In a winch's load brake, this wheel is squeezed between two rotating steel faces. A pawl stops it from turning back, which is anticlockwise as seen from the frame wall.

- It turns freely on an 18.9 mm shaft.
- Each side carries a bonded friction ring, 60 mm outside, 38 mm inside and 1.5 mm thick. Grease from thread and gears must stay off the rings.
- Datum: the frame wall's inner face. With the brake shut, the steel faces stand at 7 and 12 mm. Both belong to 60 mm discs. The one on the wall side is 1.8 mm thick at its rim and thickens toward a 28 mm hub.
- The pawl lies from 6 to 11 mm. Its nose is 2.4 mm wide at the tip and reaches in to 33.5 mm from the wheel's axis.
- Holding torque: 55 Nm. Run-back before the pawl catches: 20° at most.
- Wet and salty surroundings.
- 30,000 a year.

Between the steel faces there is 5 mm, and the linings take 3, so the web is 2 mm thick. The pawl needs a wider rim, so I make that 6 mm and let the linings sit in recesses 61.5 mm across. The rim then keeps most of the gears' grease off the wall-side lining. The other rubs 0.5 mm outside the rim, on the gears' side, where their grease can reach it. Grease from the thread can also creep along the shaft to the inner edges of both. The wheel alone doesn't keep the linings clean, so thread and gears may carry only a thin film. The wall-side recess is 3 mm deep and takes the steel disc's edge as well; the other is 1 mm deep, so its lining stands 0.5 mm proud.

24 teeth catch every 15°. Their steep faces are radial, from 33.5 to 38 mm, and the gaps are 2.6 mm wide at the root for the pawl's nose. The pawl pushes with 55 Nm / 35.75 mm = 1.55 kN. At a tooth's 6.1 mm root that bends it to about 90 MPa.

Teeth and two recesses would be slow to cut, but powder pressing forms them in one stroke. I sinter the wheel in steel, harden it to 40 HRC, seal its pores with resin and zinc plate it, with the lining seats left bare for the adhesive. Open pores would hold plating salts, which seep out later and rust the wheel. The shallow recess has 6° of draft, and small bevels strengthen both recess corners.

The part in FreeCAD (millimetres):

```python
"""Ratchet wheel. z = 0 is its wall-side face, 5.5 mm from the frame wall's inner face; z points away from the wall."""

from math import cos, radians, sin, tan
import FreeCAD as App
import Part
from FreeCAD import Vector

SEAT_D = 19
DISC_D = 60
WHEEL_TEETH, WHEEL_R, WHEEL_ROOT, WHEEL_T, WHEEL_LAND = 24, 38, 33.5, 6, 4.5
RECESS_D, RECESS, RECESS_CHAMFER, WEB_T = DISC_D + 1.5, 3, 0.5, 2  # RECESS is the wall-side depth; the lining in the shallower recess opposite stands 0.5 mm proud
RECESS_TAPER = 6


def polar(r, angle):
    return Vector(r * cos(radians(angle)), r * sin(radians(angle)), 0)


step = 360 / WHEEL_TEETH
tooth = [(WHEEL_ROOT, 0), (WHEEL_R, 0), (WHEEL_R, WHEEL_LAND), (WHEEL_ROOT, step - WHEEL_LAND)]
points = [polar(r, k * step + a) for k in range(WHEEL_TEETH) for r, a in tooth]
wheel = Part.Face(Part.makePolygon(points + points[:1])).extrude(Vector(0, 0, WHEEL_T))
upright = [e for e in wheel.Edges if abs(e.Vertexes[0].Z - e.Vertexes[-1].Z) > WHEEL_T / 2]
wheel = wheel.makeFillet(0.8, upright)

# recesses, with the chamfer between wall and web
recess_r = RECESS_D / 2
lower_recess = Part.makeCylinder(recess_r, RECESS - RECESS_CHAMFER).fuse(
    Part.makeCone(
        recess_r,
        recess_r - RECESS_CHAMFER,
        RECESS_CHAMFER,
        Vector(0, 0, RECESS - RECESS_CHAMFER),
    )
)

web_top = RECESS + WEB_T
floor_r = recess_r - (WHEEL_T - web_top) * tan(radians(RECESS_TAPER))
chamfer_r = floor_r + RECESS_CHAMFER * sin(radians(RECESS_TAPER))
chamfer_h = RECESS_CHAMFER * cos(radians(RECESS_TAPER))
upper_recess = Part.makeCone(
    floor_r - RECESS_CHAMFER, chamfer_r, chamfer_h, Vector(0, 0, web_top)
).fuse(
    Part.makeCone(
        chamfer_r,
        recess_r,
        WHEEL_T - web_top - chamfer_h,
        Vector(0, 0, web_top + chamfer_h),
    )
)

bore = Part.makeCylinder((SEAT_D + 0.1) / 2, WHEEL_T)

result = wheel.cut(lower_recess).cut(upper_recess).cut(bore)
Part.show(result)
```
